Front and sides of a desktop robot's head. Heights from the head's underside, origin on the turning axis, front at -y.
1. Spindle below: top face 27 diameter at height 0, oblong bore 18.4 (fore and aft) x 9.8, centred at y = 1. M3 screws come up at x = ±8.5 and reach 5 mm in. Four wires with a 12.4 x 5 plug pass through and must be tied above.
2. Eyes: a glowing insert, plug 32.6 diameter and 5.2 long, flange 36 x 3.5, enters from behind at x = -19.4, height 22.5. An equal place at x = 19.4 stays vacant.
3. Crown: a push button with M12 thread, 9 long, on the axis.
4. Back cover: meets it at y = 17, with M3 screws 73 x 29 apart, centred at height 22.5.
5. It takes a 20 N push and a 1 N m twist by hand.
6. Whole head within 100 x 50 x 50 mm. 50 a year.

With the back open, the head can be printed face down in PETG, and everything inside grows upward from the face. The outside is 89 mm wide and 45 mm high with 13 mm corners, and the wall is 2.4 mm.

Both eyes are 33 mm bores, 6 mm deep, in raised rings. The insert's flange stops against the ring from behind, so it can't be pushed out forwards.

The spindle's screws need more than a wall, so the bottom has a 6 mm pad with two heat-set inserts. Below it stands an oblong pilot, 18 x 9.4 and 1.2 mm high, which locates the head in the spindle's bore. It is 1 mm off centre, so the head can't go on backwards. The wires pass through a 15 x 6.4 slot in it.

On the pad a 3 mm web with a small window takes the cable tie. Four ribs in the corners run back to y = 17 and hold the cover's inserts.

The part in FreeCAD (millimetres):

```python
"""Head shell. Its underside lies at z = 189, from which the brief's heights count."""

import math
import FreeCAD as App
import Part
from FreeCAD import Vector

WALL = 2.4
RIB = 2
RUN = 0.3
PUSH = 0.2
LEAD_IN = 0.5
BOSS_D = 8.8
INSERT_D = 4
INSERT_HOLE = 6.5
WIRE_SLOT, WIRE_SLOT_Y, PILOT_WALL, PILOT_H = (15, 6.4), 1, 1.5, 1.2  # off centre, so that the head fits one way
PEGS = [((-8.5, 0), 6.8), ((8.5, 0), 6)]
HEAD_W, HEAD_H, HEAD_Z, HEAD_CORNER, HEAD_EDGE = 89, 45, 211.5, 13, 4
HEAD_D = 42
HEAD_COVER_D = 4
HEAD_PAD = 6
HEAD_SCREWS, HEAD_RIB_D = (73, 29), 8
HEAD_BOTTOM, HEAD_TOP = HEAD_Z - HEAD_H / 2, HEAD_Z + HEAD_H / 2
EYE_D = 33
EYE_X = 19.4
EYE_BORE = 6
EYE_FLANGE_D = 36
BUTTON_THREAD = 12
TIE_W = 2.5
TIE_T = 1
HEAD_TIE_Z, HEAD_ANCHOR_T, HEAD_ANCHOR_Y = 200, 3, WIRE_SLOT_Y - WIRE_SLOT[0] / 2
BACK = Vector(0, 1, 0)
UP = Vector(0, 0, 1)

face, seam = -HEAD_D / 2, HEAD_D / 2 - HEAD_COVER_D


def corners(size, x=0, y=0):
    return [(x + i * size[0] / 2, y + j * size[1] / 2) for i in (-1, 1) for j in (-1, 1)]


def slot(a, b, d, normal):
    """A slot's face, of width d, with its round ends centred on a and b."""
    along = (b - a).normalize() * (d / 2)
    side = normal.cross(along)
    edges = [
        Part.LineSegment(a + side, b + side),
        Part.Arc(b + side, b + along, b - side),
        Part.LineSegment(b - side, a - side),
        Part.Arc(a - side, a - along, a + side),
    ]
    return Part.Face(Part.Wire([e.toShape() for e in edges]))


def socket_bore(d, depth):
    """A bore from z = 0 downward, with a lead-in at its mouth."""
    bore = Part.makeCylinder(d / 2, depth - LEAD_IN, Vector(0, 0, -depth))
    return bore.fuse(Part.makeCone(d / 2, d / 2 + LEAD_IN, LEAD_IN, Vector(0, 0, -LEAD_IN)))


def wire_slot(z, grow=0):
    """The way for the head's wires and their 4-way plug."""
    reach = (WIRE_SLOT[0] - WIRE_SLOT[1]) / 2
    return slot(Vector(0, WIRE_SLOT_Y - reach, z), Vector(0, WIRE_SLOT_Y + reach, z), WIRE_SLOT[1] + 2 * grow, UP)


def head_body(inset=0):
    """The head's rounded box, or the room in it, up to the cover's seam."""
    front = face + inset
    body = Part.makeBox(
        HEAD_W - 2 * inset, seam - front, HEAD_H - 2 * inset,
        Vector(-HEAD_W / 2 + inset, front, HEAD_BOTTOM + inset),
    )
    body = body.makeFillet(HEAD_CORNER - inset, [e for e in body.Edges if e.BoundBox.YLength > 1])
    return body.makeFillet(HEAD_EDGE - inset, [e for e in body.Edges if abs(e.CenterOfMass.y - front) < 1e-4])


eyes = [(-EYE_X, 0), (EYE_X, 0)]
head = head_body().cut(head_body(WALL))

# Ribs for the cover's screws, a pad for the spindle, and on it a web that the wires are tied to
ribs = []
for x, z in corners(HEAD_SCREWS):
    inner = Vector(x, face, HEAD_Z + z)
    outer = inner + Vector(math.copysign(4, x), 0, math.copysign(4, z))
    ribs.append(slot(inner, outer, HEAD_RIB_D, BACK).extrude(BACK * (seam - face)))
pad_w = 2 * PEGS[1][0][0] + BOSS_D
pad = Part.makeBox(
    pad_w, WIRE_SLOT_Y + WIRE_SLOT[0] / 2 + WALL - face, HEAD_PAD,
    Vector(-pad_w / 2, face, HEAD_BOTTOM),
)
web = Part.makeBox(
    HEAD_ANCHOR_T, HEAD_ANCHOR_Y - face, HEAD_TIE_Z + 4.5 - HEAD_BOTTOM,
    Vector(-HEAD_ANCHOR_T / 2, face, HEAD_BOTTOM),
)
tie = Part.makeBox(
    HEAD_ANCHOR_T, 2 * TIE_T, TIE_W + 1,
    Vector(-HEAD_ANCHOR_T / 2, HEAD_ANCHOR_Y - HEAD_ANCHOR_T - 2 * TIE_T, HEAD_TIE_Z - (TIE_W + 1) / 2),
)
inside = pad.multiFuse([web] + ribs).cut(tie)
for x, z in eyes:
    inside = inside.cut(
        Part.makeCylinder(EYE_FLANGE_D / 2 + RUN, HEAD_D, Vector(x, face + EYE_BORE, HEAD_Z + z), BACK)
    )
inside = inside.multiFuse(
    [Part.makeCylinder(EYE_D / 2 + RIB, EYE_BORE, Vector(x, face, HEAD_Z + z), BACK) for x, z in eyes]
)
inside = inside.common(head_body(WALL / 2))
head = head.fuse(inside).removeSplitter()

for x, z in eyes:
    head = head.cut(Part.makeCylinder(EYE_D / 2, EYE_BORE, Vector(x, face, HEAD_Z + z), BACK))
for x, z in corners(HEAD_SCREWS):
    head = head.cut(
        Part.makeCylinder(INSERT_D / 2, INSERT_HOLE, Vector(x, seam - INSERT_HOLE, HEAD_Z + z), BACK)
    )

# An oblong pilot that clocks it on the spindle, with a way through it for the wires and their plug
pilot = wire_slot(HEAD_BOTTOM - PILOT_H, PILOT_WALL).extrude(UP * PILOT_H)
pilot = pilot.makeChamfer(
    LEAD_IN, [e for e in pilot.Edges if abs(e.CenterOfMass.z - (HEAD_BOTTOM - PILOT_H)) < 1e-4]
)
head = head.fuse(pilot).removeSplitter()
head = head.cut(wire_slot(HEAD_BOTTOM - HEAD_PAD).extrude(UP * (2 * HEAD_PAD)))
for (x, y), _ in PEGS:
    head = head.cut(Part.makeCylinder(INSERT_D / 2, HEAD_PAD, Vector(x, y, HEAD_BOTTOM)))
head = head.cut(socket_bore(BUTTON_THREAD + 2 * PUSH, WALL).translated(Vector(0, 0, HEAD_TOP)))

result = head.removeSplitter()
Part.show(result)
```
